- A fixed contact for the test circuit of a residual-current breaker. A bronze spring of 0.5 mm wire touches it from the side and closes 230 V, 0.49 A.
- It stands in a nylon boss 3.4 mm in diameter and may sink 2.0 mm below the boss's top, which is the datum for heights.
- The same part serves in two places. In one the wire touches it 0.15 to 0.65 mm above the datum, in the other 1.5 to 2.0 mm above.
- In the first place the open wire's near side is 3.8 mm from the contact's axis, and at least 3 mm of air must remain.
- A thin lead is soldered to its side 0.6 mm above the datum, away from the spring.
- Two per breaker, 600,000 a year. Tested monthly, indoors.

A plain round pin presents the same surface to a spring and a solder joint from any side, so it needs no alignment when it is pressed in. It is brass, cut and pointed on a header, and left bare.

The diameter is 1.5 mm. That leaves 3.8 - 0.75 = 3.05 mm of air to the open spring, and 0.95 mm of nylon round the pin in its boss.

The length is 4.5 mm: 2.0 mm in the boss and 2.5 mm standing out. The higher spring leg ends 2.0 mm up and the pin's taper starts at 2.2 mm, so both legs meet the full cylinder and one length serves both places.

Both ends taper by 0.2 mm over 0.3 mm. The pin finds its hole either way round, and a feeder need not turn it.

CAD program (build123d, mm):

```python
"""Test contact. Z starts at the sunk end; the boss's top, the datum for heights, is at Z = 2."""

from build123d import *

TEST_PIN_D = 1.5
TEST_PIN_L = 4.5


def figure(*corners):
    """A polygon; a third number rounds that corner."""
    with BuildSketch() as sketch:
        Polygon(*[c[:2] for c in corners], align=None)
        for c in corners:
            if c[2:]:
                fillet(sketch.vertices().sort_by_distance((*c[:2], 0))[0], c[2])
    return sketch.sketch


def pin_section(diameter, length):
    r = diameter / 2
    return [(0, 0), (r - 0.2, 0), (r, 0.3), (r, length - 0.3), (r - 0.2, length), (0, length)]


diameter = TEST_PIN_D
length = TEST_PIN_L
section = pin_section(diameter, length)

with BuildPart() as part:
    with BuildSketch(Plane.XZ):
        add(figure(*section))
    revolve(axis=Axis.Z)

result = part.part
```
